Two AAA cells lie side by side in the base of a fingertip oximeter. This piece shuts them in, and the user opens it by hand without tools.

Datum: x forward from the body's middle, y from its centreline, z up from its base.
- Shell ahead of x −14: rim at z 1.2, base 31.4 mm wide with a rounded nose at x 28.7.
- Shell behind x −14: an opening 28.6 mm wide that ends at x −27.3.
- Four ledges, 3.4 mm long, at x −18.2 and 12.3: from |y| 13 outward, z 1.3 to 2.4.
- A rear sill, z 1.3 to 2.4, front edge at x −22.5, with a pocket 2.2 mm wide from x −26.7 to −23.7.
- Cells Ø10.5 at y ±5.9, z 6.5, under a roof at z 12.1; a wall between them comes down to z 4.3.
- Ahead of the cells, from x 22.4: their contact and its ribs, down to z 3.1.
- Squeezing fingers may press the base with 70 N.
- 300,000 a year.

Ledges 3.4 mm long suggest a door that slides: after 4 mm its four hooks are clear and it lifts off. The hooks lap the ledges by 0.9 mm with 0.1 mm of play.

It is injection-moulded ABS, 1.2 mm thick, since the catch has to bend each time the cells are changed. The catch is a tongue 7 mm wide between two slits. Its 1.1 mm tooth drops into the sill's pocket. To pass the sill it bends 1.0 mm at 12.4 mm from its root, a strain of 1.5 × 1.2 × 1.0 / 12.4² = 1.2 %. The tooth slopes 30° on the way in and 55° on the way out, so the door shuts more easily than it opens.

A flat plate of this length would be limp. Two rails outside the cells and a spine between them stiffen it. Pressure from fingers passes to the rim, the ledges and the sill, and in a hard squeeze to the cells too: their undersides lie at z 6.5 − 5.25 = 1.25, so the plate meets them once it has bent 0.05 mm, and has lifted them against the roof of their bay by the time it has bent 12.1 − 10.5 − 1.2 = 0.4 mm. Four shallow grooves give the thumb a hold.

The model, in FreeCAD:

```python
"""Battery door."""

import FreeCAD as App
import Part
from FreeCAD import Vector
from math import radians, sqrt, tan

LENGTH = 58
WIDTH = 32
PLATE = 1.1
NOSE_R = 30
NOSE_CORNER = 12.5
TAIL_R = 50
LOWER_CORNER = 9.5
PLAY = 0.1
RUN = 0.2
DOOR_X = -14  # ahead of this the door covers the shell's rim; behind it, the door lies within the opening
CELL_FRONT = 22.8
BAY_INSET = 1.7
SILL = 2.4
DOOR_T = 1.2
DOOR_INSET = 0.8
GRIPS = 4
GRIP_PITCH = 2.5
GRIP_L = 14
GRIP_DEPTH = 0.25
LEDGE_X, LEDGE_L, LEDGE_Y, LEDGE_LAP = (-18.2, 12.3), 3.4, 13, 0.9
RAIL_T, RAIL_END, SPINE_H = 1.1, 17.2, 1.7  # ribs that stiffen the door up to its nose
LATCH_X, LATCH_W, LATCH_L, LATCH_H, LATCH_BASE, LATCH_RAMPS = -23.7, 7, 11.5, 1.1, 3, (30, 55)
EYE_W = 2.2


def outline(inset, corner, height):
    """The body seen from above, with that radius at its rear corners, drawn up to a height."""
    half, end = WIDTH / 2 - inset, LENGTH / 2 - inset
    nose = LENGTH / 2 - NOSE_R + sqrt((NOSE_R - inset) ** 2 - half**2)
    tail = -(LENGTH / 2 - TAIL_R + sqrt((TAIL_R - inset) ** 2 - half**2))
    wire = Part.Wire([
        Part.Arc(Vector(nose, -half, 0), Vector(end, 0, 0), Vector(nose, half, 0)).toShape(),
        Part.LineSegment(Vector(nose, half, 0), Vector(tail, half, 0)).toShape(),
        Part.Arc(Vector(tail, half, 0), Vector(-end, 0, 0), Vector(tail, -half, 0)).toShape(),
        Part.LineSegment(Vector(tail, -half, 0), Vector(nose, -half, 0)).toShape(),
    ])
    body = Part.Face(wire).extrude(Vector(0, 0, height))
    for side, radius in ((-1, corner - inset), (1, NOSE_CORNER - inset)):
        corners = [
            e for e in body.Edges
            if e.BoundBox.ZLength > height / 2 and side * e.CenterOfMass.x > 0
        ]
        body = body.makeFillet(radius, corners)
    return body


def rib(x0, x1, y0, y1, root, tip):
    return Part.makeBox(x1 - x0, y1 - y0, tip - root, Vector(x0, y0, root))


def mirrored(shape):
    return shape.mirror(Vector(0, 0, 0), Vector(0, 1, 0))


def make_battery_door():
    front = Part.makeBox(LENGTH, 2 * WIDTH, 2 * WIDTH, Vector(DOOR_X + PLAY, -WIDTH, -WIDTH))
    cover = outline(DOOR_INSET, LOWER_CORNER, DOOR_T)
    rim = [e for e in cover.Edges if e.CenterOfMass.z < DOOR_T / 4]
    door = (
        cover.makeFillet(DOOR_INSET, rim)
        .common(front)
        .fuse(outline(BAY_INSET + 2 * PLAY, LOWER_CORNER, DOOR_T))
    )

    # Two rails with hooks that slide over the shell's ledges, and a spine between the cells
    rail_y, top = LEDGE_Y - RUN, SILL + PLAY + PLATE
    rail = rib(LEDGE_X[0] - LEDGE_L / 2, RAIL_END, rail_y - RAIL_T, rail_y, DOOR_T, top)
    for x in LEDGE_X:
        rail = rail.fuse(rib(x - LEDGE_L / 2, x + LEDGE_L / 2, rail_y, LEDGE_Y + LEDGE_LAP, SILL + PLAY, top))
    spine = rib(LATCH_X + LATCH_L, CELL_FRONT, -RAIL_T / 2, RAIL_T / 2, DOOR_T, DOOR_T + SPINE_H)
    door = door.fuse(rail).fuse(mirrored(rail)).fuse(spine)

    # Latch: a tongue between two slits, with a ramped tooth that clicks behind the sill
    slit = rib(-LENGTH, LATCH_X + LATCH_L, LATCH_W / 2, LATCH_W / 2 + 1, 0, DOOR_T)
    tooth_x = LATCH_X + PLAY / 2
    tooth_y = EYE_W / 2 - 2 * PLAY
    rear, fore = (LATCH_H / tan(radians(ramp)) for ramp in LATCH_RAMPS)
    profile = Part.makePolygon([
        Vector(tooth_x - LATCH_BASE, -tooth_y, DOOR_T),
        Vector(tooth_x, -tooth_y, DOOR_T),
        Vector(tooth_x - fore, -tooth_y, DOOR_T + LATCH_H),
        Vector(tooth_x - LATCH_BASE + rear, -tooth_y, DOOR_T + LATCH_H),
        Vector(tooth_x - LATCH_BASE, -tooth_y, DOOR_T),
    ])
    tooth = Part.Face(profile).extrude(Vector(0, 2 * tooth_y, 0))
    door = door.cut(slit).cut(mirrored(slit)).fuse(tooth)

    # Grooves for the thumb
    r = GRIP_PITCH / 4
    y = GRIP_L / 2 - r
    groove = Part.Face(Part.Wire([
        Part.LineSegment(Vector(r, -y, 0), Vector(r, y, 0)).toShape(),
        Part.Arc(Vector(r, y, 0), Vector(0, y + r, 0), Vector(-r, y, 0)).toShape(),
        Part.LineSegment(Vector(-r, y, 0), Vector(-r, -y, 0)).toShape(),
        Part.Arc(Vector(-r, -y, 0), Vector(0, -y - r, 0), Vector(r, -y, 0)).toShape(),
    ])).extrude(Vector(0, 0, GRIP_DEPTH))
    for i in range(GRIPS):
        door = door.cut(groove.translated(Vector((i - (GRIPS - 1) / 2) * GRIP_PITCH, 0, 0)))
    return door.removeSplitter()


result = make_battery_door()
Part.show(result)
```
